- Drives a toy's wheel, and slips when a child shoves the toy along, in both directions.
- Datum: the wheel's inner face; distances run outward along the axle.
- Axle: 2 mm steel, knurled, ends at 7.3 mm. The gearbox's face is at -0.7 mm.
- Wheel: runs on this part with a 4.76 mm hole that ends at 4.75 mm, and is kept on by it. Its rim has 24 inner teeth, tips at 8.1 mm radius and roots at 8.7, open toward the outside at 8.5 mm.
- The foot's shell has a boss with a 3.8 mm hole from 9.1 mm on. It should catch the axle's end only after a hard knock.
- Running torque 0.03 N m. Slip near 0.065 N m; the gears yield at 0.17.
- 400,000 a year, no adjustment.

Slipping must feel the same both ways. Arms that all curve one way would wedge in one direction, so two spokes each carry an arm to either side, four in all. Acetal suits arms that flex often and rub dry.

- **Arms:** 0.95 mm thick and 3.4 mm wide, curved along the rim. Each ends in a round nose at 8.47 mm radius, 0.37 mm past the tooth tips. To slip, an arm about 7 mm long bends by that much, which strains it by about 1%. The noses sit a whole number of teeth apart, so all four engage together.
- **Slip torque:** 0.065 N m is about 2 N per nose. Friction and moulding scatter may spread it from 0.04 to 0.12 N m, still between the running and yield torques.
- **Hub:** 4.6 mm outside, with a bore 0.03 mm tight on the axle, which bottoms in it. A 6.8 mm collar round it, 0.15 mm past the end of the wheel's hole, keeps the wheel on.
- **Stub:** 3.2 mm, clear in the shell's boss by 0.3 mm a side.

The part in build123d (millimetres):

```python
"""Wheel clutch. A hub that is pressed onto the axle, and two spokes with a curved spring arm to each side, whose round noses lie in the wheel's teeth."""

import math
from build123d import *

LEAD_IN = 0.35  # chamfer on spigots and on the mouths of holes
PIN_DRAFT = 0.5
WHEEL_W = (3.2, 11.7)
AXLE_D = 2
AXLE_GRIP = 0.03
CLUTCH_TEETH = 24
CLUTCH_ARM, CLUTCH_SWEEP, CLUTCH_W = (6.75, 7.7), 4.5 * 360 / CLUTCH_TEETH, (4.9, 8.3)  # inner and outer radius, degrees from spoke to nose, and place across the wheel
CLUTCH_NOSE, CLUTCH_NOSE_HALF = (8.05, 8.47), 6  # radii of its foot and top, and degrees to each side
CLUTCH_SPOKE, CLUTCH_FILLET = 2.6, 0.8
CLUTCH_HUB_D, CLUTCH_SEAT, CLUTCH_STUB_D, CLUTCH_STUB_L = 4.6, 7.3, 3.2, 3.5  # the axle bottoms in the hub; the stub lies clear in a boss until a knock bends the axle


def tan(degrees):
    return math.tan(math.radians(degrees))


def polar(centre, radius, degrees):
    return centre[0] + radius * math.cos(math.radians(degrees)), centre[1] + radius * math.sin(math.radians(degrees))


def corners(outline):
    """Each corner (u, v[, radius]) with the directions in which the outline reaches and leaves it."""
    points = [Vector(p[0], p[1]) for p in outline]
    for k, p in enumerate(points):
        yield p, (p - points[k - 1]).normalized(), (points[(k + 1) % len(points)] - p).normalized(), outline[k][2] if len(outline[k]) > 2 else 0


def contour(outline, w=0):
    bends, up = [], Vector(0, 0, w)
    for p, a, b, r in corners(outline):
        half = math.radians(a.get_angle(b)) / 2
        bends.append([p - a * r * math.tan(half), p + (b - a).normalized() * r * (1 / math.cos(half) - 1), p + b * r * math.tan(half)] if r else [p])
    edges = []
    for bend, following in zip(bends, bends[1:] + bends[:1]):
        if len(bend) > 1:
            edges.append(Edge.make_three_point_arc(*(p + up for p in bend)))
        edges.append(Edge.make_line(bend[-1] + up, following[0] + up))
    return Wire(edges)


def spun(profile, at=(0, 0)):
    """A profile of (radius, w) revolved about an upright axis."""
    return Pos(*at) * Solid.revolve(Face(Plane.XZ * contour(profile)), 360, Axis.Z)


def join(*solids):
    add(solids, clean=False)


def cut(*solids):
    add(solids, mode=Mode.SUBTRACT, clean=False)


def bore(at, d, mouth, floor, draft=PIN_DRAFT):
    """A cored hole of diameter d at its mouth, with a lead-in."""
    r = d / 2
    return spun([(0, mouth - 1), (r + LEAD_IN, mouth - 1), (r + LEAD_IN, mouth), (r, mouth + LEAD_IN), (r - (floor - mouth) * tan(draft), floor), (0, floor)], at)


(inner, outer), (low, high), r, wide = CLUTCH_ARM, CLUTCH_W, CLUTCH_HUB_D / 2, WHEEL_W[1] - WHEEL_W[0]
(foot, top), start, tip = CLUTCH_NOSE, CLUTCH_SWEEP - CLUTCH_NOSE_HALF, CLUTCH_SWEEP + CLUTCH_NOSE_HALF
at = lambda radius, turn: polar((0, 0), radius, turn)
root = at(inner, math.degrees(math.asin(CLUTCH_SPOKE / 2 / inner)))
with BuildPart() as clutch:
    with BuildSketch(Plane.XY.offset(low).rotated((0, 0, CLUTCH_SWEEP))) as arms:
        with BuildLine():
            Polyline(root, (0, CLUTCH_SPOKE / 2), (0, 0), (outer, 0))
            ThreePointArc((outer, 0), at(outer, start / 2), at(outer, start))
            Line(at(outer, start), at(foot, start))
            ThreePointArc(at(foot, start), at(top, CLUTCH_SWEEP), at(foot, tip))
            Line(at(foot, tip), at(inner, tip))
            ThreePointArc(at(inner, tip), at(inner, tip / 2), root)
        make_face()
        fillet(arms.vertices().sort_by_distance(root)[0], CLUTCH_FILLET)
        mirror(about=Plane.XZ)
        mirror(about=Plane.YZ)
        Circle(r + 1.1)
    extrude(amount=high - low, dir=(0, 0, 1))
    stub, end = CLUTCH_STUB_D / 2, wide + CLUTCH_STUB_L
    join(spun([(0, -0.2), (r - LEAD_IN, -0.2), (r - 0.04, 0.2), (r, low), (r, wide), (stub, wide), (stub - 0.03, end - LEAD_IN), (stub - LEAD_IN, end), (0, end)]))
    cut(bore((0, 0), AXLE_D - AXLE_GRIP, -0.2, CLUTCH_SEAT, 0))

result = clutch.part
```
